A 4.5 kg walking robot stands on smooth metal feet that would slip on carpet and hall floors. This part gives them grip. Left and right feet use the same metal plate. Datum: a point on the plate's centre line, 14 behind the ankle's pitch axis; y toward the heel, x across, in mm. The ankle itself stands 16 off this line, toward the other foot.

- The plate's flat underside runs from y -66, where a bend to the toe begins, to y 89, and from x -48 to 48. Heel corners have a radius of 5.
- Eight countersunk holes, 5.6 across, lie at x ±5.5 and ±26.5, y -31.5 and 39. Four of them hold flush screws, which must stay within reach.
- The plate has windows, mirrored about x 0, with corners (radius 6 in the first, 3 in the others) at (36,-17) (36,47) (-3,-17); (37,54) (37,83) (15,54); (3,78) (3,49) (25,78); (37,-41) (37,-65) (16,-41); (3,-36) (3,-59) (23,-59).
- It may add 2 in height and little mass.
- Full weight on one foot.
- Ten a year.

Grip needs a soft surface over the whole foot, but a thick one would let the robot rock. I take rubber sheet of 1 mm, which grips and hardly yields. A laser cuts it without tooling, which suits ten pieces a year.

The pad is 94 x 154 mm and is glued to the plate's underside. It stays 1 mm inside the plate's sides and heel, so that no edge sticks out and peels off. In front it stops at y -66, because a flat pad would lift where the toe's bend begins.

Rubber over the plate's windows would have nothing behind it, so I cut the same windows and save mass. At each of the eight places is a hole of 6 mm, a little wider than a screw's head, and the key gets in without lifting the pad.

Outline, windows and holes are symmetrical about the centre line, so one cut piece fits either foot.

The part in CadQuery (millimetres):

```python
"""Sole pad."""

import cadquery as cq

HEAVY = 2.5
PAD = 1
FOOT_W = 96
FOOT_TOE = -71
FOOT_HEEL = 89
FOOT_OUT = 16
FOOT_WINDOWS = [([(36, -17), (36, 47), (-3, -17)], 6), ([(37, 54), (37, 83), (15, 54)], 3), ([(3, 78), (3, 49), (25, 78)], 3),
                ([(37, -41), (37, -65), (16, -41)], 3), ([(3, -36), (3, -59), (23, -59)], 3)]  # corners and their radius, for one half
FOOT_ROWS, FOOT_BOLT = (-31.5, 39), 10.5
FOOT_HOLES = [(side * (FOOT_OUT + step * FOOT_BOLT), y) for side in (-1, 1) for step in (-1, 1) for y in FOOT_ROWS]


def span(x, y, height, radius):
    """A plate from x[0] to x[1] and from y[0] to y[1], with rounded corners."""
    return (
        cq.Workplane("XY")
        .center(sum(x) / 2, sum(y) / 2)
        .rect(abs(x[1] - x[0]), abs(y[1] - y[0]))
        .extrude(height)
        .edges("|Z")
        .fillet(radius)
    )


def rounded_polygon(corners, radius, height):
    return cq.Workplane("XY").polyline(corners).close().extrude(height).edges("|Z").fillet(radius)


pad = span((1 - FOOT_W / 2, FOOT_W / 2 - 1), (FOOT_TOE + 2 * HEAVY, FOOT_HEEL - 1), PAD, 4)

for corners, radius in FOOT_WINDOWS:
    window = rounded_polygon(corners, radius, PAD)
    pad = pad.cut(window).cut(window.mirror("YZ"))

pad = pad.faces(">Z").workplane(origin=(0, 0, PAD)).pushPoints(FOOT_HOLES).hole(6)

result = pad
```
